Once the glass is in an oven door, something must keep it there when the door is open. One piece does this along the top edge and one along the bottom, so 800 a year.

The door frame is a steel channel, 247.6 mm long inside. Take the inside of its front face and the inside of its edge as datums. The edge is 19.8 mm deep, with a 1.2 mm inside bend at the face. It has one 3.4 mm hole at mid-length, 5.8 mm from the face, reached from outside.

The pane's corners sit in plastic shoes, 12.7 mm square, centred 116.3 mm either side of the middle. They slide front to back and must be stopped 28 mm from the face. Springs still push each with 2.4 N there. At the bottom the shoes stand on your piece, with 18 N of glass. In height, 5.2 mm is free for both pieces together.

Behind the glass, a rubber seal starts 13.3 mm from the edge. Expect heat from a 200 °C chamber.

Both shoes on one edge need a stop, but the frame offers a single hole. So one strip runs along the edge and carries a hook at each end. It is cut and folded from 1.52 mm stainless 304, which needs no paint where the shoes slide. Two strips take 3 mm of the 5.2 mm of height.

The strip is 244 mm long and starts 1.2 mm from the face, just clear of the frame's bend. Being so long, it meets the face after turning about half a degree, so one screw is enough. A 4.2 mm hole takes an M3 clinch nut for it. This must be the hardened stainless kind made for stainless sheet, as a common steel one is too soft to clinch into 304.

The hooks are 20 mm wide, and their inner faces lie 28 mm from the face. They reach 11.3 mm from the edge, which covers the shoes well and leaves 2 mm to the seal. The springs bend them with only 2.4 x 9.8 / (20 x 1.52² / 6) = 3 MPa. Between the hooks the strip ends flush with the frame.

The model, in CadQuery:

```python
"""Glass clip. A strip inside the door's top or bottom edge, kept from turning by the door's face, with a hook behind each shoe.

Drawn as the top one: y runs to the back and z up from the door's middle.
The inside of the frame's face is at y = -6.79, the inside of its edge at z = 123.79.
"""

import cadquery as cq

T = 1.21
T_STOUT = 1.52
CLINCH_M3 = 4.2
DOOR = 250
DOOR_Y = -8
DOOR_DEPTH = 21
CLIP_SCREW_Y = -1
PUSHED_OUT = -2
FLOAT = 3
SHOE_L = 23
CLIP_X, HOOK_W, HOOK_Z = 122, 20, 112.5
SPRING_Y = DOOR_Y + T
SHOE_Y = SPRING_Y - PUSHED_OUT


def folded(corners, t):
    """Section of folded sheet, an L. The corners run anticlockwise along its outside; the outer radius is 2 t."""
    (y0, z0), (y1, z1), (y2, z2) = corners
    return (
        cq.Workplane("YZ")
        .moveTo(y0, z0)
        .lineTo(y1, z1 - 2 * t)
        .radiusArc((y1 - 2 * t, z1), -2 * t)
        .lineTo(y2, z2)
        .lineTo(y2, z2 - t)
        .lineTo(y1 - 2 * t, z1 - t)
        .radiusArc((y1 - t, z1 - 2 * t), t)
        .lineTo(y0 - t, z0)
        .close()
    )


z, back = DOOR / 2 - T, SHOE_Y + SHOE_L + FLOAT + T_STOUT
clip = folded([(back, HOOK_Z), (back, z), (DOOR_Y + 2 * T, z)], T_STOUT).extrude(CLIP_X, both=True)
gap = (
    cq.Workplane("XY")
    .center(0, DOOR_Y + 1.5 * DOOR_DEPTH)
    .rect(2 * (CLIP_X - HOOK_W), DOOR_DEPTH)
    .extrude(z)
    .edges("|Z")
    .fillet(3)
)
clip = clip.cut(gap)
clip = clip.faces(">Z").workplane(origin=(0, CLIP_SCREW_Y, z)).hole(CLINCH_M3)

result = clip
```
